The turning half of a robot gear's output bearing joins a thin gear cup to the driven link. Heights count from the housing's rear face, positive toward the cup.

- 24 crossed rollers, 4 × 3.8 mm, on a 35 mm circle at height 9; the housing's shoulder is 36 mm in bore.
- Lip seal for a 32 mm shaft, from height 0.5 to 4.5, pushed on from the link's side.
- Link: seat at height -1.2, recess 31 H7 and 1 mm deep, ten M3 screws on a 25 mm circle.
- Cup: boss seat at height 12.8, 22 mm across, bore 12.5 mm. Nine M3 screws on a 17 mm circle from 20° reach 4.8 mm in. Three 2 × 6 mm pins on 18.8 mm from 0° stand 1.4 mm out. The screws' 5.5 mm heads bear at height 16, on a clamp plate of 12.55 mm bore, and reach in over its edge.
- Outside the boss the cup flexes above height 13.9.
- An 11 H7 bore stays open.
- Loads: 34 N m torque, with 6.1 kN radial or 41 N m tilt.
- 4,000 a year.

One piece carries a roller track, a seal land and two bolted joints. I make it of 100Cr6, turned from bar and tapped from both ends. Track and seal land are then induction hardened. Track, seal land, flange, bore, hub and pad are ground in one holding, so cup and link run true to the bearing. The wheel plunges straight in on the seal land, as a spiral mark would carry grease past the lip.

The track is a V between 34 mm shoulders, with a wheel relief at its root. The seal land is 32 mm, and a cone from the 31 mm flange leads the lip onto it. At the cup's end a 22 mm pad stands 0.5 mm above the ring, which keeps the ring 1.6 mm or more from the flexing part.

A hub of 12.495 mm, 3 mm high, centres the cup with 0.005 mm of play. The drilled holes under the two sets of threads overlap in height, but at least 1.5 mm of steel remains between them. Ten link screws at 3.3 kN hold 62 N m by friction of 0.15.

The model, in CadQuery:

```python
"""Output ring. Inner ring of the crossed roller bearing and output flange; z = 0 is the plane of the housing's rear face."""

from math import radians, sqrt, tan
import cadquery as cq

RIM, EDGE, BREAK = 0.4, 0.3, 0.15  # chamfers: outer rims, lead-ins, broken edges
ROOT_R = 0.5  # inside corners of hardened rings
FIT = 0.005  # off the diameter of the ground hub that centres the cup
M3_CUP = (3, 0.5, 5.8, 7)
M3_OUTPUT = (3, 0.5, 6, 7.2)
DRILL_POINT = 118
TRACK_PCD, TRACK_Z = 35, 9
ROLLER_D = 4
TRACK_PLAY = 0.01  # taken up to a light preload by the gauge of the rollers
TRACK_HALF = (ROLLER_D + TRACK_PLAY) / sqrt(2)  # half the diagonal of the square channel
TRACK_LAND = 34
UNDERCUT_W, UNDERCUT = 0.8, 0.1  # grinding relief at the root of each V
SEAL_LAND = 32
OUTPUT_D, OUTPUT_PROUD = 31, 1.2  # h7, centres the driven link
LEAD_FROM, LEAD_TO = 1, 2.4  # cone that leads the seal's lip onto its land
OUTPUT_PCD, OUTPUT_HOLES = 25, 10  # M3, for the driven link
BORE_D = 11  # H7
LAND_FROM, LAND_TO = 5.5, 12.3
HUB_D, HUB_H = 12.5, 3  # centres the cup
FRONT_Z = 24.8  # rim of the cup
CUP_L = 12
BOSS_D = 22
CUP_Z = FRONT_Z - CUP_L
CUP_PCD, CUP_SCREWS, CUP_SCREW_AT = 17, 9, 20
CUP_PIN_PCD = 18.8
CUP_PINS = 3
CUP_PIN_D = 2
CUP_PIN_HOLE = 5.1  # depth in the output ring


def revolved(*points):
    """A half section (radius, height), revolved about Z."""
    return cq.Workplane("XZ").polyline(points).close().revolve(360, (0, 0, 0), (0, 1, 0))


def rims(part, *places):
    """The circular edges about Z at the given (diameter, height)."""
    circles = part.edges("%CIRCLE").vals()
    return part.newObject([
        e for e in circles
        if any(abs(e.radius() - d / 2) < 1e-4 and (e.Center() - cq.Vector(0, 0, z)).Length < 1e-4 for d, z in places)
    ])


def point_length(d):
    return d / 2 / tan(radians(DRILL_POINT / 2))


def blind_hole(d, depth, core=None, core_depth=None):
    """A countersunk blind hole down from z = 0; a tapped one goes on at its core size."""
    core, core_depth = core or d, core_depth or depth
    step = [(d / 2, -depth), (core / 2, -depth)] if core < d else []
    return revolved((0, 0), (d / 2 + BREAK, 0), (d / 2, -BREAK), *step,
                    (core / 2, -core_depth), (0, -core_depth - point_length(core)))


def tapped_hole(d, pitch, depth, drilled):
    return blind_hole(d, depth, d - pitch, drilled)


def at_points(points, hole):
    """The hole at every point of a workplane, going down from it."""
    return points.eachpoint(lambda loc: hole.val().moved(loc), useLocalCoordinates=True, combine=False)


def track_outline(side):
    """The V of the roller track with its relief, as (radius, height from the rollers' plane); side 1 is the outer one."""
    mid, w = TRACK_PCD / 2, UNDERCUT_W / 2
    half = [(mid, TRACK_HALF), (mid + side * (TRACK_HALF - w), w), (mid + side * (TRACK_HALF + UNDERCUT), w)]
    return half + [(r, -z) for r, z in reversed(half)]


hub_d = HUB_D - FIT
output_thread, cup_thread, pin_hole = tapped_hole(*M3_OUTPUT), tapped_hole(*M3_CUP), blind_hole(CUP_PIN_D, CUP_PIN_HOLE)

part = revolved((BORE_D / 2, -OUTPUT_PROUD), (OUTPUT_D / 2, -OUTPUT_PROUD), (OUTPUT_D / 2, LEAD_FROM),
                (SEAL_LAND / 2, LEAD_TO), (SEAL_LAND / 2, LAND_FROM), (TRACK_LAND / 2, LAND_FROM),
                (TRACK_LAND / 2, LAND_TO), (BOSS_D / 2, LAND_TO), (BOSS_D / 2, CUP_Z), (hub_d / 2, CUP_Z),
                (hub_d / 2, CUP_Z + HUB_H), (BORE_D / 2, CUP_Z + HUB_H))
part = part.cut(revolved(*[(r, TRACK_Z + z) for r, z in track_outline(-1)]))
part = rims(part, (BORE_D, -OUTPUT_PROUD)).chamfer(RIM)
part = rims(part, (OUTPUT_D, -OUTPUT_PROUD), (TRACK_LAND, LAND_FROM), (TRACK_LAND, LAND_TO), (BORE_D, CUP_Z + HUB_H)).chamfer(EDGE)
part = rims(part, (hub_d, CUP_Z + HUB_H)).chamfer(BREAK)
part = rims(part, (BOSS_D, CUP_Z)).fillet(EDGE)
part = rims(part, (SEAL_LAND, LAND_FROM), (hub_d, CUP_Z)).fillet(ROOT_R)

output_face = cq.Workplane(cq.Plane(origin=(0, 0, -OUTPUT_PROUD), xDir=(1, 0, 0), normal=(0, 0, -1)))
cup_face = cq.Workplane("XY", origin=(0, 0, CUP_Z))
part = part.cut(at_points(output_face.polarArray(OUTPUT_PCD / 2, 0, 360, OUTPUT_HOLES), output_thread))
part = part.cut(at_points(cup_face.polarArray(CUP_PCD / 2, CUP_SCREW_AT, 360, CUP_SCREWS), cup_thread))
part = part.cut(at_points(cup_face.polarArray(CUP_PIN_PCD / 2, 0, 360, CUP_PINS), pin_hole))

result = part
```
